Shaft of a 6,000 rpm servo motor. Datum: shoulder behind the output end, lengths rearward.
- Output: 9 k6 x 20 mm; keyway 3 x 1.8 x 12 mm centred at -10 mm; M3 centre thread.
- Lip seal for 12 mm, working at about 4 mm.
- Front bearing, bore 12 mm, from 8 to 16 mm, located both ways; a 12 x 1 circlip ahead of it.
- Rotor core and end rings: bore 12.95 mm, from 29 to 63 mm, pressed on from the rear.
- Rear bearing, bore 8 mm, from 85.5 to 92.5 mm.
- Spacer, bore 8.03 mm, to 97 mm.
- Resolver rotor, bore 8 mm, from 97 to 113 mm, on an 8 mm long tolerance ring that needs a 7 mm groove.
- Loads: 225 N across at -10 mm, 80 N inward, 2.1 N m peak.
- 1,500 a year.

Everything from the rotor back goes on from the rear, so the diameters fall that way from a 15 mm collar: 13, 11 and 8 mm. The collar stops the front bearing on one side and the rotor on the other.

C45 is turned from bar and ground between centres, so that both journals and the output end run true. Undercuts 0.2 mm deep let the wheel run out. The one at the shoulder is the weakest section in bending: 225 N x 10 mm on 8.6 mm gives 36 MPa, and peak torque adds 17 MPa in shear. C45 yields above 300 MPa.

The journals are 0.005 mm over the bearings' bores. The seal's track is 11.98 mm, so the front bearing slips over it without scoring; it should be hardened, so that the lip doesn't wear a groove. The core's seat is 0.05 mm over the core's bore, and this press holds the torque.

CAD program (CadQuery, mm):

```python
"""Shaft."""

from math import radians, tan
import cadquery as cq

EDGE = 0.3  # broken edges
LEAD_IN = 0.5  # mouths of seats and ends of shafts
PITCH = {2.5: 0.45, 3: 0.5}
TAP_DRILL = {2.5: 2.05, 3: 2.5}
DRILL_POINT = 140
FRONT_BEARING = (12, 28, 8)  # 6001, the fixed bearing
REAR_BEARING = (8, 22, 7)  # 608, free to slide
FRONT_BEARING_X, REAR_BEARING_X = 8, 85.5
BEARING_FIT = 0.005
SLIDE_FIT = 0.02
CLIP_GROOVE_D = 11.5
CLIP_GROOVE_W = 1.1
COLLAR_X = FRONT_BEARING_X + FRONT_BEARING[2]
SHEET_T, SHEETS = 0.5, 56
STACK_X, STACK_L = 32, SHEET_T * SHEETS
STACK_END = STACK_X + STACK_L
SHAFT_D, SHAFT_L, TIP_CHAMFER = 9, 20, 0.7  # IEC 60072 shaft end 9 k6 x 20
KEY_W = 3
KEY_DEPTH = 1.8
KEY_L = 12
KEY_X = -10
CENTRE_D, CENTRE_THREAD = 5, 9  # DIN 332 centre hole with M3
TAIL_CENTRE_D = 3
COLLAR_D, CORE_SEAT_D, NECK_D = 15, 13, 11
SHAFT_END = 114
UNDERCUT, UNDERCUT_W = 0.2, 1.1  # run-out for the grinding wheel
BALANCE_T = 3
RESOLVER_L = 16
RESOLVER_X = 97
TAIL_D = REAR_BEARING[0] - SLIDE_FIT
TOLERANCE_D, TOLERANCE_L = 7, 8  # groove of the tolerance ring
TOLERANCE_X = RESOLVER_X + (RESOLVER_L - TOLERANCE_L) / 2
SPACER_X = REAR_BEARING_X + REAR_BEARING[2]


def half_section(points):
    """A section of (radius, z) points, to revolve about z."""
    return cq.Workplane("XZ").polyline(points).close()


def drilled_depth(d, thread):
    return round(thread + 1.5 * PITCH[d] + 0.1, 1)


def point_length(d):
    return d / 2 / tan(radians(DRILL_POINT / 2))


def tapped_hole(d, thread):
    """A blind tapped hole from z = 0 downward, with the drilled run-out and the drill's point."""
    core, depth = TAP_DRILL[d] / 2, drilled_depth(d, thread)
    return half_section([
        (0, 0), (d / 2, 0), (d / 2, -thread), (core, -thread), (core, -depth), (0, -depth - point_length(2 * core)),
    ]).revolve(360, (0, 0, 0), (0, 1, 0))


CORE_X, CORE_END = STACK_X - BALANCE_T, STACK_END + BALANCE_T
JOURNAL_R, TAIL_JOURNAL_R = (FRONT_BEARING[0] + BEARING_FIT) / 2, (REAR_BEARING[0] + BEARING_FIT) / 2
TRACK_R = (FRONT_BEARING[0] - SLIDE_FIT) / 2  # the bearing slips over the seal's track without scoring it
CLIP_X = FRONT_BEARING_X - CLIP_GROOVE_W


def notch(r, start, end, depth=UNDERCUT):
    return [(r, start), (r - depth, start), (r - depth, end), (r, end)]


SHAFT_FRONT = [
    (SHAFT_D / 2 - TIP_CHAMFER, -SHAFT_L), (SHAFT_D / 2, TIP_CHAMFER - SHAFT_L), *notch(SHAFT_D / 2, -UNDERCUT_W, 0)[:3],
    (TRACK_R - LEAD_IN, 0), (TRACK_R, 2 * LEAD_IN), (TRACK_R, CLIP_X), *notch(JOURNAL_R, CLIP_X, FRONT_BEARING_X, JOURNAL_R - CLIP_GROOVE_D / 2)[1:],
    *notch(JOURNAL_R, COLLAR_X - UNDERCUT_W, COLLAR_X)[:3], (COLLAR_D / 2 - EDGE, COLLAR_X), (COLLAR_D / 2, COLLAR_X + EDGE), (COLLAR_D / 2, CORE_X)]
SHAFT_REAR = [
    (CORE_SEAT_D / 2, CORE_X), (CORE_SEAT_D / 2, CORE_END + LEAD_IN), (NECK_D / 2, CORE_END + 5 * LEAD_IN), (NECK_D / 2, REAR_BEARING_X - EDGE),
    (NECK_D / 2 - EDGE, REAR_BEARING_X), *notch(TAIL_JOURNAL_R, REAR_BEARING_X, REAR_BEARING_X + UNDERCUT_W)[1:], (TAIL_JOURNAL_R, SPACER_X), (TAIL_D / 2, SPACER_X),
    *notch(TAIL_D / 2, TOLERANCE_X, TOLERANCE_X + TOLERANCE_L, (TAIL_D - TOLERANCE_D) / 2), (TAIL_D / 2, SHAFT_END - LEAD_IN), (TAIL_D / 2 - LEAD_IN, SHAFT_END)]


def centre_depth(d):
    """The depth of a 60 degree centre cone."""
    return d / 2 / tan(radians(30))


shaft = half_section([
    (0, centre_depth(CENTRE_D) - SHAFT_L), (CENTRE_D / 2, -SHAFT_L), *SHAFT_FRONT, *SHAFT_REAR,
    (TAIL_CENTRE_D / 2, SHAFT_END), (0, SHAFT_END - centre_depth(TAIL_CENTRE_D)),
]).revolve(360, (0, 0, 0), (0, 1, 0))
shaft = shaft.cut(tapped_hole(3, CENTRE_THREAD).rotate((0, 0, 0), (1, 0, 0), 180).translate((0, 0, -SHAFT_L)))
keyway = (
    cq.Workplane(cq.Plane(origin=(SHAFT_D / 2, 0, KEY_X), xDir=(0, 0, 1), normal=(1, 0, 0)))
    .slot2D(KEY_L, KEY_W)
    .extrude(-KEY_DEPTH)
)

result = shaft.cut(keyway)
```
